One shaft takes the power of a small water turbine to both front wheels of a pool cleaner. It runs under water, at 525 rpm for 30 rpm at the wheels.

Distances from the shaft's middle, in mm:

- Wheels, both ends: internal gears of 175 teeth, module 0.8, 25° pressure angle, shifted 0.25 module, on centres of 66. Their straight teeth lie at 95.5 to 103.5; the wheel's web starts at 107.7.
- Bearing sleeves, both ends: 73.9 to 83.5. They must turn with the shaft and slide on from its ends; their bores can follow its shape. The bearings are centred at 78.2.
- Turbine rotor: bore 10.16, hub at 31.5 to 52.5 on one side, held by a 2 mm cross pin at 48.
- Spacers with a 10.4 bore fill the rest.
- Jammed wheel: 0.12 N·m, all at one end.
- Chlorinated water, no grease.
- 30,000 a year.

The speeds ask for 17.5 to 1, so the shaft needs ten teeth. With a shift of 0.25 their tips lie on exactly 10 mm, the size of bright bar, and the teeth can be hobbed into the shaft itself. The shift also avoids undercut, which ten teeth at 25° would otherwise show.

The teeth run from 72 to 104 mm at each end. The same teeth drive the sleeve and the wheel, without keys or pressed-on pinions. A neck of 6.2 mm, just under their root, lets the hob run out.

A jam puts 0.12 / 0.004 = 30 N on the teeth, or 33 N along the pressure line. It acts 21.3 mm outside the bearing: 700 N·mm there, and nearly as much on the 6.2 mm neck just inboard, or at most 700 / 23.4 = 30 MPa. Stainless 316 carries that easily and stands chlorinated water.

The bar is sawn, faced to 208 mm, chamfered, necked, hobbed and cross-drilled for the pin.

The model, in CadQuery:

```python
"""Turbine shaft."""

import math
import cadquery as cq

MODULE = 0.8
PINION_TEETH = 10
PRESSURE_ANGLE = 25
SHIFT = 0.25
SHAFT_D, SHAFT_HALF, SHAFT_CHAMFER, SPLINE_L = MODULE * (PINION_TEETH + 2 + 2 * SHIFT), 104, 0.5, 32
RELIEF_D, RELIEF_W = 6.2, 7.5  # room for the hob to run out
TURBINE_Y = 42
PIN_D = 2
PIN_AT = 6


def pinion_outline(sketch, tip=0):
    """The involute teeth, one of them on +x, lengthened by tip and drawn on the workplane sketch."""
    pitch_r, angle = MODULE * PINION_TEETH / 2, math.radians(PRESSURE_ANGLE)
    base_r, root_r, tip_r = pitch_r * math.cos(angle), pitch_r + MODULE * (SHIFT - 1.25), SHAFT_D / 2 + tip
    flank_r = (base_r + SHAFT_D / 2) / 2
    step = 2 * math.pi / PINION_TEETH

    def involute(a):
        return math.tan(a) - a

    def half(r):
        return (
            (math.pi / 2 + 2 * SHIFT * math.tan(angle)) / PINION_TEETH
            + involute(angle)
            - involute(math.acos(min(base_r / r, 1)))
        )

    def at(r, side, k):
        turn = k * step + side * half(r)
        return (r * math.cos(turn), r * math.sin(turn))

    sketch = sketch.moveTo(*at(root_r, -1, 0))
    for k in range(PINION_TEETH):
        sketch = (
            sketch.lineTo(*at(base_r, -1, k))
            .threePointArc(at(flank_r, -1, k), at(tip_r, -1, k))
            .threePointArc(at(tip_r, 0, k), at(tip_r, 1, k))
            .threePointArc(at(flank_r, 1, k), at(base_r, 1, k))
            .lineTo(*at(root_r, 1, k))
        )
        if k < PINION_TEETH - 1:
            sketch = sketch.lineTo(*at(root_r, -1, k + 1))
    return sketch.close()


r, neck, teeth = SHAFT_D / 2, RELIEF_D / 2, SHAFT_HALF - SPLINE_L
half = [
    (r, teeth - RELIEF_W),
    (neck, teeth - RELIEF_W),
    (neck, teeth),
    (r, teeth),
    (r, SHAFT_HALF - SHAFT_CHAMFER),
    (r - SHAFT_CHAMFER, SHAFT_HALF),
    (0, SHAFT_HALF),
]
gaps = pinion_outline(cq.Workplane("XY", origin=(0, 0, teeth)).circle(r + 1), tip=0.05).extrude(SPLINE_L)
pin = cq.Workplane("YZ", origin=(0, 0, TURBINE_Y + PIN_AT)).circle(PIN_D / 2).extrude(SHAFT_D, both=True)

shaft = (
    cq.Workplane("XZ")
    .polyline(half + [(u, -v) for u, v in reversed(half)])
    .close()
    .revolve(360, (0, 0, 0), (0, 1, 0))
    .cut(gaps)
    .cut(gaps.mirror("XY"))
    .cut(pin)
)

result = shaft
```
